Two of these cross the middle bay of a cabinet: one between a door and a bottle rack, the other between the rack and a drawer. One design serves both.

1. The bay is 419 mm wide. Each of its side walls is a solid strip for the first 20 mm of depth, and 15 mm plywood behind that.
2. The lower rail carries the front of the rack, 2 to 21 mm back, with up to 60 N of bottles. A 9 mm rack floor continues behind it, flush with its top.
3. The openings above and below leave 19 mm for its height.
4. It ties the two walls together and must not twist when a bottle is pushed in.
5. The front edge is on show and carries saw marks.

Make 4,000 a year.

Strength is not the issue: all 60 N at mid-span gives 60 × 419/4/3008 = 2.1 MPa in a 50 x 19 section. What matters is a firm hold on two different side pieces.

The rail is acacia, 419 long, 19 high and 50 deep. That depth carries it well past the solid strips, so each end can have one 8 mm dowel in the strip, 10 back, and one in the plywood, 32 back. Together they stop the rail twisting and tie strip and wall to each other.

The holes in the ends are 20 deep, because the thin walls can take only a short part of each 30 mm dowel. They sit at mid-height, with 5.5 mm of wood above and below.

The stock is planed and crosscut, and the ends are bored in a jig. The front edges are eased by 1 mm and the front is scored.

CAD program (CadQuery, mm):

```python
"""Centre rail."""

from math import hypot
import cadquery as cq

SIDES = -1, 1
EASE = 1
HOLE_ROOM = 2  # spare depth for a dowel
SAW_DEPTH, SAW_REPEAT, SAW_AT = 0.8, 150, (5, 12, 33, 47, 52, 76, 98, 105, 129, 141)  # places within one repeat
SAW_SPANS = (0.1, 0.9), (0.4, 0.9), (0.1, 0.6), (0.2, 0.9), (0.1, 0.5)  # from and to, as shares of the face's width
DOWEL = (8, 30, 12)
WIDTH = 1499
OVERHANG = 26
POST_W = 76
LIP = 19
CENTRE_RAIL_D = 50
SPAN = WIDTH - 2 * (OVERHANG + POST_W)
BAY = (SPAN - 2 * LIP) / 3
CENTRE_DOWEL_Y = (10, 32)


def end_dowels(side, dowel):
    """Dowel holes that run inward from one end of the rail."""
    return (
        cq.Workplane("YZ", origin=(side * BAY / 2, 0, -LIP / 2))
        .pushPoints([(y, 0) for y in CENTRE_DOWEL_Y])
        .circle(dowel[0] / 2)
        .extrude(-side * (dowel[1] + HOLE_ROOM - dowel[2]))
    )


def saw_cut(length):
    """A vee along y that is deepest in its middle and runs out at both ends."""
    side = hypot(SAW_DEPTH, SAW_DEPTH)
    return (
        cq.Workplane("XY")
        .wedge(side, length / 2, side, *[side / 2] * 4, centered=(True, False, True))
        .rotate((0, 0, 0), (0, 1, 0), 45)
        .mirror("XZ", union=True)
    )


def saw_marks(body, middle, length, width):
    """Scores the field of the front face that lies round this middle."""
    along = [start + x for start in range(0, int(length), SAW_REPEAT) for x in SAW_AT if start + x < length - SAW_AT[0]]
    for i, (a, b) in enumerate(SAW_SPANS):
        vee = saw_cut((b - a) * width).val()
        places = [(x - length / 2, (a + b - 1) / 2 * width) for x in along[i :: len(SAW_SPANS)]]
        cuts = cq.Workplane("XZ", origin=middle).pushPoints(places).eachpoint(lambda loc: vee.moved(loc), True)
        body = body.cut(cuts)
    return body


rail = (
    cq.Workplane("XY", origin=(0, 0, -LIP))
    .box(BAY, CENTRE_RAIL_D, LIP, centered=(True, False, False))
    .faces("<Y")
    .edges()
    .chamfer(EASE)
)
for s in SIDES:
    rail = rail.cut(end_dowels(s, DOWEL))
rail = saw_marks(rail, (0, 0, -LIP / 2), BAY, LIP)

result = rail
```
